A welding robot's column has a machined iron face where customers mount the bracket of their wire conduit. This piece lies between the two: it guards the face and gives brackets a flat seat that can be replaced.

Positions count from the centre of the screw pattern, seen from outside.

- Column: four M10 threads on 36 mm across × 55 mm high. The face reaches 57 left, 42 right, 53 up; its upper right corner is cut at 45°.
- A ledge juts out 53.5 mm below the centre.
- The bracket is clamped on the outside, by longer screws in the same threads.
- The conduit pulls with 100 N, 150 mm out.
- It works indoors, where spatter is common.
- Yearly need: 400.

Flat, hard and cheap to replace: that is a laser-cut plate of S235, painted. The pull makes 100 × 0.15 = 15 N m, which two pairs of screws take as 417 N a pair if the pull is sideways, where they are only 36 mm apart. The load is trivial for M10, so the plate mainly sits in compression under the heads.

It is 8 mm thick and 87 × 106 mm. The lower edge stays 3 mm above the ledge. At the right and at the top it stands about 2 mm past the cast face, and its upper right corner follows the cut corner of the column. The four holes are 11 mm, which gives M10 screws the usual clearance. All corners have a 2 mm radius.

CAD program (FreeCAD, mm):

```python
"""Side plate, in the robot's coordinates: the centre of the screw pattern is at x = 5, z = 290.5.

Seen from outside, x runs to the right and z up. The plate lies on the column at y = -137, and its outside is at y = -145.
"""

import FreeCAD as App
import Part
from FreeCAD import Vector

CLEAR = {3: 3.4, 4: 4.5, 5: 5.5, 6: 6.6, 8: 9, 10: 11}
Y = Vector(0, 1, 0)
UPRIGHT_Y = (-120, -137)
SIDE_PLATE, SIDE_THICK = [(-38, 240), (49, 240), (49, 329), (32, 346), (-38, 346)], 8
SIDE_RADIUS = 2
SIDE_HOLES = [(x, z) for x in (-13, 23) for z in (263, 318)]

outside = UPRIGHT_Y[1] - SIDE_THICK
corners = [Vector(x, outside, z) for x, z in SIDE_PLATE]
plate = Part.Face(Part.makePolygon(corners + corners[:1])).extrude(Y * SIDE_THICK)
plate = plate.makeFillet(SIDE_RADIUS, [e for e in plate.Edges if e.BoundBox.YLength > SIDE_THICK / 2])

holes = [Part.makeCylinder(CLEAR[10] / 2, SIDE_THICK + 2, Vector(x, outside - 1, z), Y) for x, z in SIDE_HOLES]

result = plate.cut(holes)
Part.show(result)
```
